- Job: one pole of the charging port at the rear of an indoor delivery robot. The robot backs onto a dock, and a sprung finger presses on this part.
- Current: 4 A at 24 V, behind a 7 A fuse.
- Docking error: 35 mm to either side, 2 mm up or down.
- Datum: the middle of the part's seat on the outer face of a 2.5 mm ABS panel.
- Panel: 4.5 mm holes 28 mm to each side of the datum; between them a slot 18 × 8.2 mm, through which the lead's M4 ring tag reaches the part. The plastic must not carry the tag's clamping force.
- The other pole's centreline is 20 mm away.
- A pull handle nearby stands 13 mm proud of the panel; the finger must meet this part first.
- Wet cloths and daily docking.
- 2,000 a year.

The finger may land 35 mm off centre, so the contact is a bar 84 mm long with round ends. After a 1.5 mm chamfer its flat face still reaches 40 mm each way and is 7 mm high, which covers the 2 mm height error. At 10 mm overall height, 10 mm of insulating gap remains to the other pole.

It stands 14 mm off the panel, 1 mm past the handle. That depth also takes blind threads, so the contact face has no holes.

Three M4 threads enter the back, 8 mm deep and drilled to 10.5 mm, leaving 3.5 mm of metal under the face. The outer two hold the bar to the panel. The middle one clamps the ring tag straight on the metal, so creep in the plastic cannot loosen the joint.

Free-cutting brass conducts well and mills quickly from bar. Five micrometres of nickel keeps the face from tarnishing.

The model, in CadQuery:

```python
"""Charging contact."""

import cadquery as cq

CONTACT_CHAMFER, CONTACT_THREAD = 1.5, 8
CONTACT = (84, 10, 14)
CONTACT_HOLES = 56

contact = (
    cq.Workplane("XY")
    .slot2D(*CONTACT[:2])
    .extrude(CONTACT[2])
    .faces(">Z")
    .edges()
    .chamfer(CONTACT_CHAMFER)
)
contact = (
    contact.faces("<Z")
    .workplane(origin=(0, 0, 0))
    .rarray(CONTACT_HOLES / 2, 1, 3, 1)  # the outer threads hold it, the middle one takes its lead
    .hole(4, CONTACT_THREAD)
    .rarray(CONTACT_HOLES / 2, 1, 3, 1)
    .hole(3.3, CONTACT_THREAD + 2.5)
)

result = contact
```
